Three gas lines of a chromatograph, for carrier, purge and split, each pass a proportional valve. One part is to seat all three valves and join them to their tubes. The datum is its underside, at the middle.

- Valves from above at -28, 0 and +28 mm: M10 x 1.5 thread, 11.5 mm long from the valve's shoulder, which bears on a seal 16 mm across and 1.5 thick. A 5.8 mm nose reaches 10 mm further, with a 4.4 x 1 mm O-ring 1.5 mm from its tip that parts the valve's two ports.
- Each line needs one fitting at the front and one at the rear: M5, 6 mm stub, 9 mm hexagon. The split line has a trap at the front instead, 15 mm across, with the same stub.
- Gas may pass between rear and front only through the valve.
- Is screwed down from below through a 3 mm steel deck, by screws 88 mm apart.
- Dry, clean gas near room temperature.
- 1,000 a year.

Straight drillings in one solid block do the whole job, so I saw it from 6061 flat bar: 104 x 40 x 28 mm. Dry gas doesn't attack it, and it taps well.

Each valve has a stepped bore: M10 at the top, then 8.5 mm down to a height of 12, then a short taper, and 6 mm down to 4, reamed for the O-ring. With the seal under its shoulder, the nose ends at 8 mm and the ring lies at 9.5.

That ring sets the heights of the side ports. The front one, at 13.5 mm, opens above it. The rear one, at 6.5 mm, opens below it, with its upper edge at 8.6. So gas can cross only through the valve, if the ring goes in unhurt. The ring is 6.4 mm across. If the 6 mm bore began with a square edge at 12 mm, the front port would break into it down to 11.4; such edges can cut the ring, and gas then leaks past the valve. So each bore has a smooth, deburred lead-in, from 7 mm across at height 12 to 6 mm at 10.6, about 20° a side. At the port's lower edge it is 6.57 mm wide, which clears the ring. Both ports are drilled 4.2 mm to the bore's axis and tapped M5 for 8 mm.

Under the bores, the drill's point leaves 2.25 mm of floor. Two M4 holes at ±44 mm, 7 mm deep, lie outside the valves and hold the block down.

CAD program (FreeCAD, mm):

```python
"""Gas manifold. The rear port of each channel reaches the front one only through its valve."""

import FreeCAD as App
import Part
from FreeCAD import Vector


def sign(way):
    return -1 if way[0] == "-" else 1


def row(middle, pitch, count):
    return [middle + pitch * (k - (count - 1) / 2) for k in range(count)]


def rod(start, end, d):
    return Part.makeCylinder(d / 2, (end - start).Length, start, end - start)


MANIFOLD = (110, 450)
MANIFOLD_H = 28
MANIFOLD_PORTS = {"-Y": 13.5, "+Y": 6.5}
VALVE_BORE = 6
GAS_PORTS = row(MANIFOLD[0], 28, 3)  # septum purge, carrier gas, split vent

ports = [x - MANIFOLD[0] for x in GAS_PORTS]
manifold = Part.makeBox(104, 40, MANIFOLD_H, Vector(-52, -20, 0))

for x in ports:
    for d, floor in ((10, 17), (8.5, 12), (VALVE_BORE, 4)):
        manifold = manifold.cut(rod(Vector(x, 0, floor), Vector(x, 0, MANIFOLD_H), d))
    # smooth, deburred lead-ins for the valves' O-rings, 7 across at 12 and 6 at 10.6; the cones run on into the bores
    manifold = manifold.cut(Part.makeCone(VALVE_BORE / 2 - 0.1, VALVE_BORE / 2 + 0.6, 1.96, Vector(x, 0, 10.32)))
    manifold = manifold.cut(Part.makeCone(0, VALVE_BORE / 2 - 0.1, 1.75, Vector(x, 0, 4 - 1.75)))

for way, z in MANIFOLD_PORTS.items():
    for d, end in ((5, 12), (4.2, 0)):
        for x in ports:
            manifold = manifold.cut(rod(Vector(x, 20 * sign(way), z), Vector(x, end * sign(way), z), d))

for x in (-44, 44):
    for d, depth in ((4, 7), (3.3, 9)):
        manifold = manifold.cut(rod(Vector(x, 0, 0), Vector(x, 0, depth), d))

result = manifold.removeSplitter()
Part.show(result)
```
